Fluid leaves a parts washer's pump by a hose inside a steel housing and rises to a bendable spout outside it. The elbow joins the two through the housing's side wall.

Datum: the centre of a 13.5 mm hole in the wall's outer face. The wall is 0.91 mm thick. A 5.3 mm locating hole lies 15 mm to the right, seen from outside, level with the first. Inside, on the hole's axis, comes a hose of 10 mm bore with a 6 mm wide clamp. Outside, the spout screws in from above: G1/4, 14 mm long, with an 18 mm sealing washer and a 19 mm hexagon that has to turn clear of the wall.

Flow is 200 litres an hour at 0.15 bar. The spout weighs about 0.22 kg and can lean out flat, which gives 0.6 N m; hands add more when they bend it. It sits in degreaser. Quantity: 8,000 a year.

Two threads, a barb and a turned passage in one piece call for moulding. Acetal stands mineral degreaser and holds a thread well.

The port's axis stands 17 mm from the wall, so the hexagon, 11 mm from axis to corner, turns with 6 mm to spare. The body narrows from 20 to 18.5 mm at the mouth, which is draft for the mould and still seats the whole washer. The G1/4 thread is 14 mm deep, and an unscrewing core forms it.

A 22 mm flange bears on the wall. Behind it, 11 mm of G1/4 shank takes a back nut, and an 18 mm barb, 11 mm across, grips the hose. The passage widens from 5.8 to 6.7 mm toward the barb, so its slide pulls out.

A 5 mm peg in the locating hole stops the elbow turning. At 15 mm from the axis, 0.6 N m puts 40 N on it, or 2 MPa in shear. Rough hands are still to be tested.

The model, in CadQuery:

```python
"""Elbow. G1/4 port upward for the spout; a G1/4 shank through the housing ends in the hose barb.

The origin is where the axes of port and shank cross, 17 mm outside the datum; z is up and the wall lies toward -x.
"""

import cadquery as cq

G14 = 13.16
G14_ROOT = 11.4
HOUSING_W = 164
ELBOW_AT, ELBOW_H, ELBOW_D = (99, -40, 61), 26, 20
ELBOW_FLANGE = (22, 3)
ELBOW_THREAD = 11
BARB_L = 18
BARB_D = 11
PEG_D = 5
PEG_L = 2
PEG_AT = 15
BASE_STUD = 14


def turned(points):
    """A turned piece from its (radius, z) points."""
    return cq.Workplane("XZ").polyline(points).close().revolve(360, (0, 0, 0), (0, 1, 0))


def barb(root):
    """A barb for 10 mm hose, from z = root; a G1/4 nut passes over it."""
    r = BARB_D / 2
    return [(r - 0.4, root), (r - 0.4, root + BARB_L - 6), (r, root + BARB_L - 6), (r - 0.8, root + BARB_L)]


ELBOW_WALL = ELBOW_AT[0] - HOUSING_W / 2
ELBOW_SHANK = ELBOW_WALL + ELBOW_THREAD


def elbow_port():
    floor = ELBOW_H - BASE_STUD
    return turned([(0, -6.5), (3, -6.5), (G14_ROOT / 2 - 0.2, -3), (G14_ROOT / 2, floor), (G14 / 2, floor),
                   (G14 / 2, ELBOW_H), (0, ELBOW_H)])


def elbow_bore():
    end = ELBOW_SHANK + BARB_L
    return turned([(0, 0), (2.9, 0), (3.35, end), (0, end)]).rotate((0, 0, 0), (0, 1, 0), -90)


(flange, thick), r = ELBOW_FLANGE, G14 / 2

body = turned([(0, 0), (ELBOW_D / 2, 0), (ELBOW_D / 2 - 0.75, ELBOW_H), (0, ELBOW_H)])
body = body.union(cq.Workplane("XY").sphere(ELBOW_D / 2, angle1=-90, angle2=0))

shank = turned([(0, 0), (r, 0), (r, ELBOW_WALL - thick), (flange / 2, ELBOW_WALL - thick + 0.2), (flange / 2, ELBOW_WALL),
                (r, ELBOW_WALL), (r, ELBOW_SHANK), *barb(ELBOW_SHANK), (0, ELBOW_SHANK + BARB_L)])
shank = shank.rotate((0, 0, 0), (0, 1, 0), -90)

# both ends of the neck: where it meets the body and where it meets the flange
elbow = (
    body.union(shank)
    .edges()
    .filter(lambda e: -ELBOW_WALL + thick - 0.1 < e.Center().x < -5
            and e.BoundingBox().ylen < 14 and e.geomType() != "LINE")
    .fillet(1)
)

wall = cq.Workplane("YZ", origin=(-ELBOW_WALL, 0, 0))
lug = wall.center(PEG_AT - 2, 0).slot2D(4 + PEG_D + 3, PEG_D + 3).extrude(thick - 0.5)
peg = wall.center(PEG_AT, 0).circle(PEG_D / 2).extrude(-PEG_L)

result = elbow.union(lug).union(peg).cut(elbow_port()).cut(elbow_bore())
```
